Pairs of 3 mm steel plates in a crimping tool must be held 5.2 mm apart, at five places in each tool, so 250,000 pins are needed a year. The plates have 3.0 mm holes and are never taken apart. One of the pins is also the axle of a ratchet pawl with a 4.0 mm bore, which can push on it with 2.6 kN midway between the plates if the user forces the handles back. Another stops the opening jaw, and a third anchors a light spring. Four lie inside plastic grips, which leave at least 0.7 mm of room outside each plate.

One pin can do all five jobs if its middle is both spacer and axle. The shoulder is 3.9 mm in diameter and 5.2 mm long: its length sets the gap, and it leaves the pawl 0.1 mm to turn. The ends are 2.9 mm and pass through the plates. They are upset into heads 3.6 mm wide and 0.4 mm high, which fit inside the grips.

The ends have to be upset, which is easiest in a soft steel such as C10C, but the pawl's pin needs more strength. Under the pawl's full push the ends see 2,600 / (2 × 6.6 mm²) = 197 MPa in shear, which is high for soft steel. Bending is worse. The pawl is 4.9 mm wide, and if each plate takes its 1,300 N at mid-thickness, the shoulder sees 1,300 × (4.1 − 4.9 / 4) / 5.82 mm³ = about 640 MPa and the ends 1,300 × 1.5 / 2.39 mm³ = about 815 MPa. C10C yields at about 300 MPa, so a pawl's pin made of it could bend for good. The pin is therefore cold headed from 42CrMo4, quenched and tempered to a yield point of at least 900 MPa, and blackened. That is only about 10% above the stress in the ends, so a forced-handle test must prove this place. The heads are formed after hardening, by orbital riveting, which spreads the tough steel little by little; the first ones must be checked for cracks. The other four pins are lightly loaded in normal use, and share the steel so that one pin still does all five jobs.

The part in OpenSCAD (millimetres):

```openscad
/*
Shoulder pin. Spaces two plates; both ends are upset by orbital riveting.

42CrMo4, quenched and tempered to a yield point of at least 900 MPa before riveting; blackened.
*/

$fn = 96;

T = 2.5;  // jaw and link plates
SIDE_T = 3;  // frame and handle plates
PLAY = 0.1;
INNER = T + PLAY;  // inner faces of frame and handle plates
OUTER = INNER + SIDE_T;
PIN_HOLE = 3;
SHOULDER_D = 3.9;
PIN_HEAD = [3.6, 0.4];  // diameter, height
PIN_D = PIN_HOLE - PLAY;

r = PIN_D / 2;
d = PIN_HEAD[0];
h = PIN_HEAD[1];
fillet_r = h - 0.05;

module shoulder() {
    cylinder(h = 2 * INNER, d = SHOULDER_D, center = true);
}

// riveted head, rounded at its outer edge
module head() {
    steps = $fn / 4;
    rotate_extrude()
        polygon([
            [0, 0],
            [d / 2, 0],
            for (i = [0 : steps])
                let (a = 90 * i / steps)
                [d / 2 - fillet_r + fillet_r * cos(a), h - fillet_r + fillet_r * sin(a)],
            [0, h]
        ]);
}

union() {
    // the shank ends halfway into each head
    cylinder(h = 2 * OUTER + h, r = r, center = true);
    shoulder();
    for (side = [0, 1])
        mirror([0, 0, side])
            translate([0, 0, OUTER])
                head();
}
```
